- Base of a scissor lift for 150 kg; it is hoisted out of its vehicle with the lift on it. 200 a year.
- Datum: centre in plan; x rearward, y right.
- Vehicle below: flat deck; M8 threads at x -125, -38, 205, y ±100, tightened from above.
- Side walls on top: 460 long, 10 thick, at y ±135. M5 threads at x ±40, ±120, ±200; 5 dowels at x -80, 160.
- Screw blocks on top: M8 threads at x -49, -21, 194, 218, y ±38; dowels at x -25, 206, y ±22.
- The screw pulls 6.8 kN, at most 10.2, 33 above the top face, between front block and walls.
- Chain and motor bracket pass through at x -93 to -59, y ±36.
- M4 fixings on top: (-89,±68); x 6 and 156 at y 51 and 61.
- Cable bush, 16, at (80,34).
- Light enough to handle.

Everything on the lift takes its position from this plate, so it is 6061-T6 plate, 15 mm thick and about 5 kg; steel would weigh three times that. It is cut by laser with stock, then the edge and counterbores are milled and the holes are drilled in a jig, those for the dowels reamed to 5 H7.

At 460 x 284 mm it ends flush with the walls' ends and 2 mm outside their faces.

Walls and blocks are screwed from below, so their heads must vanish to let the plate lie flat on the deck. M8 counterbores are 9 mm deep and leave 6 mm under the head; those for M5 are 6 deep. The six bolts to the vehicle go in from above and are countersunk.

Eight 5 mm dowels place walls and blocks, so the screw's pull doesn't rest on friction alone. The chain's window, 40 x 82 mm with 4 mm corners, leaves 5 mm beside the bracket.

CAD program (CadQuery, mm):

```python
"""Lift base."""

import cadquery as cq

SIDES = (-1, 1)
CLEARANCE = {3: 3.4, 4: 4.5, 5: 5.5, 6: 6.6, 8: 9}
COUNTERBORE = {4: (8, 6), 5: (10, 6), 8: (15, 9)}
SINK = 2.24  # ISO 10642 head, in diameters
PIVOT_X = -55
SPAN_LOW = 196
SPAN_HIGH = 76
TRAY_L, TRAY_W, TRAY_T = 460, 284, 15
TRACK_Y = 135
TRACK_SCREW_XS, TRACK_DOWEL_XS = (-200, -120, -40, 40, 120, 200), (-80, 160)
DOWEL_D = 5
LIFT_BOLT_XS, LIFT_BOLT_Y = (-125, -38, 205), 100  # neither yoke nor shafts pass over them
LIFT_BOLTS = [(x, side * LIFT_BOLT_Y) for x in LIFT_BOLT_XS for side in SIDES]
GUARD_X = -104
GUARD_SCREWS = [(GUARD_X + 15, side * 68) for side in SIDES]
YOKE_T = 30
THRUST_X = -59
TAIL_BLOCK_X = 186
TAIL_BLOCK_L = 40
THRUST_SCREWS, THRUST_DOWEL_X = [(x, side * 38) for x in (10, 38) for side in SIDES], 34
TAIL_SCREWS, BLOCK_DOWEL_Y = [(x, side * 38) for x in (8, 32) for side in SIDES], 22
LIMIT_XS = PIVOT_X + SPAN_HIGH - YOKE_T / 2, PIVOT_X + SPAN_LOW + YOKE_T / 2  # the yoke's leading edge trips each switch
LIMIT_Y = 36
LIMIT_ARMS = (15, 25)
CHAIN_WINDOW_X0, CHAIN_WINDOW_Y = -98, 41
LIFT_LEAD_HOLE = (80, 34, 16)  # x, y and diameter of the way down for the limit switches' leads


def tray_screws(size):
    """The screws that come up through the lift base."""
    if size == 5:
        return [(x, side * TRACK_Y) for side in SIDES for x in TRACK_SCREW_XS]
    return [(THRUST_X + x, y) for x, y in THRUST_SCREWS] + [(TAIL_BLOCK_X + x, y) for x, y in TAIL_SCREWS]


def tray_dowels():
    places = [*[(x, TRACK_Y) for x in TRACK_DOWEL_XS], (THRUST_X + THRUST_DOWEL_X, BLOCK_DOWEL_Y),
              (TAIL_BLOCK_X + TAIL_BLOCK_L / 2, BLOCK_DOWEL_Y)]
    return [(x, side * y) for x, y in places for side in SIDES]


def limit_screws():
    return [(x, LIMIT_Y + arm) for x in LIMIT_XS for arm in LIMIT_ARMS]


window_x1 = THRUST_X + 1
chain_window = (
    cq.Workplane("XY")
    .center((CHAIN_WINDOW_X0 + window_x1) / 2, 0)
    .rect(window_x1 - CHAIN_WINDOW_X0, 2 * CHAIN_WINDOW_Y)
    .extrude(TRAY_T)
    .edges("|Z")
    .fillet(4)
)

base = (
    cq.Workplane("XY")
    .rect(TRAY_L, TRAY_W)
    .extrude(TRAY_T)
    .cut(chain_window)
    .faces(">Z")
    .workplane(origin=(0, 0, TRAY_T))
    .tag("top")
    .pushPoints([LIFT_LEAD_HOLE[:2]])
    .hole(LIFT_LEAD_HOLE[2])
    .workplaneFromTagged("top")
    .pushPoints(tray_dowels())
    .hole(DOWEL_D)
    .workplaneFromTagged("top")
    .pushPoints(GUARD_SCREWS + limit_screws())
    .hole(4)
    .workplaneFromTagged("top")
    .pushPoints(LIFT_BOLTS)
    .cskHole(CLEARANCE[8], SINK * 8, 90)
)
for size in (5, 8):
    base = (
        base.faces("<Z")
        .workplane(origin=(0, 0, 0))
        .pushPoints(tray_screws(size))
        .cboreHole(CLEARANCE[size], *COUNTERBORE[size])
    )

result = base
```
